- Holds the standing part of a capsule slip ring under the pan axis of a camera head.
- Datum: the pan axis, and the lower ends of two standoffs that hang from the lid above.
- The standoffs have M3 threads and stand 36 mm either side of the axis. Their screws come from below.
- The slip ring hangs under the plate. Its flange is 44.5 mm in diameter, with three holes for M3 on a 35 mm circle, and its screws also come from below.
- An 8 mm rotor rises through the plate on the axis and must turn freely.
- Load: 45 g and the slip ring's slight friction torque.
- Closed box, indoors.
- Yearly need: 100.

Almost nothing loads this bracket, but it must hold the slip ring on the axis and be reached from below only. A flat aluminium plate does that: it is cut by laser, drilled and tapped, with no bend.

It is 3 mm thick because the flange's M3 screws thread straight into it. That gives six turns of thread and saves nuts on the side that can't be reached. The plate is 84 mm long, which leaves 6 mm beyond each standoff's centre, and 46 mm wide, just wider than the flange, so the whole flange is supported.

The middle hole is 12 mm, 2 mm clear of the rotor all round. The two standoff holes are 3.4 mm, and their play lets the slip ring be centred on the axis before the screws are tightened.

The part in OpenSCAD (millimetres):

```openscad
// Slip ring plate. Hangs from the lid on two standoffs; its origin is on the pan axis, at the plate's underside, 3 mm below the standoffs' lower ends

$fn = 96;
eps = 0.01;

SIDES = [1, -1];
CLEAR_3 = 3.4;
SLIP_CIRCLE = 35;
SLIP_ROTOR = [8, 12];
SLIP_PLATE = [84, 46, 3];
SLIP_POST_X = 36;

function polar(r, angle) = [r * cos(angle), r * sin(angle)];

function circle_of(d, count = 4, start = 45) =
    [for (k = [0 : count - 1]) polar(d / 2, start + 360 * k / count)];

SLIP_POSTS = [for (side = SIDES) [side * SLIP_POST_X, 0]];
SLIP_SCREWS = circle_of(SLIP_CIRCLE, 3, 90);

module drill(places, d, depth) {
    for (p = places)
        translate([p[0], p[1], -eps])
            cylinder(d = d, h = depth + 2 * eps);
}

module oblong(size, radius) {
    offset(r = radius)
        square([size[0] - 2 * radius, size[1] - 2 * radius], center = true);
}

module plate() {
    difference() {
        linear_extrude(height = SLIP_PLATE[2])
            oblong(SLIP_PLATE, 8);
        drill([[0, 0]], SLIP_ROTOR[0] + 4, SLIP_PLATE[2]);
        drill(SLIP_SCREWS, 3, SLIP_PLATE[2]);
        drill(SLIP_POSTS, CLEAR_3, SLIP_PLATE[2]);
    }
}

plate();
```
